- Job: one of two base members of a desktop plotter. It carries one side edge of the bed and one upright.
- Datum: front end, on the member's long axis. The bed is 320 mm deep and its underside lies 10 mm above the axis.
- Bed: M3 screws from above at 10, 100, 220 and 310 mm.
- Upright: a flat plate against the outer side, 10 mm from the axis, with M5 screws at 253 and 303 mm, level with the axis.
- Feet: 20 mm across, M4 screws from below at 12 and 308 mm.
- Ends: closed by push-in caps, 20 x 20 mm, with a soft 4.5 mm peg.
- Load: up to 25 N m tipping the upright forward.
- Indoors, on a desk, in view.
- 4,000 a year.

Screws arrive from three sides at eight places, so I choose a section that takes nuts anywhere along it: a 20 x 20 mm V-slot extrusion in 6063-T6. Its slots have a 6.2 mm throat and are 11 mm wide inside. No hole has to be drilled or tapped, and the only operation before black anodising is a saw cut at 320 mm, the bed's depth.

The 20 mm width matches the feet and caps, and puts the top and outer faces 10 mm from the axis, as asked. The 4.2 mm core hole grips the caps' 4.5 mm pegs.

The tipping load gives 25/0.05 = 500 N at each upright screw, which the slot's lips pass into the section. A solid bar would need eight tapped holes and weigh more than twice as much.

The part in CadQuery (millimetres):

```python
"""Rail."""

import cadquery as cq

CELL, CORE_D, CELL_R = 20, 4.2, 1
MOUTH, SLOT_DEPTH = 4.6, 6.1
SLOT = [(MOUTH, 0), (3.1, 1.5), (3.1, 1.8), (5.5, 1.8), (5.5, 3.4), (2.8, SLOT_DEPTH)]
BED_D = 320


def mirrored(half, face):
    """The corners of a symmetric section, from its half widths and depths."""
    return [(-w, face - d) for w, d in half] + [(w, face - d) for w, d in reversed(half)]


rail = (
    cq.Workplane("XY")
    .rect(CELL, CELL)
    .extrude(BED_D)
    .edges("|Z")
    .fillet(CELL_R)
    .faces(">Z")
    .workplane()
    .hole(CORE_D)
)

slot = cq.Workplane("XY").polyline(mirrored(SLOT, CELL / 2)).close().extrude(BED_D)
for angle in (0, 90, 180, 270):
    rail = rail.cut(slot.rotate((0, 0, 0), (0, 0, 1), angle))

result = rail
```
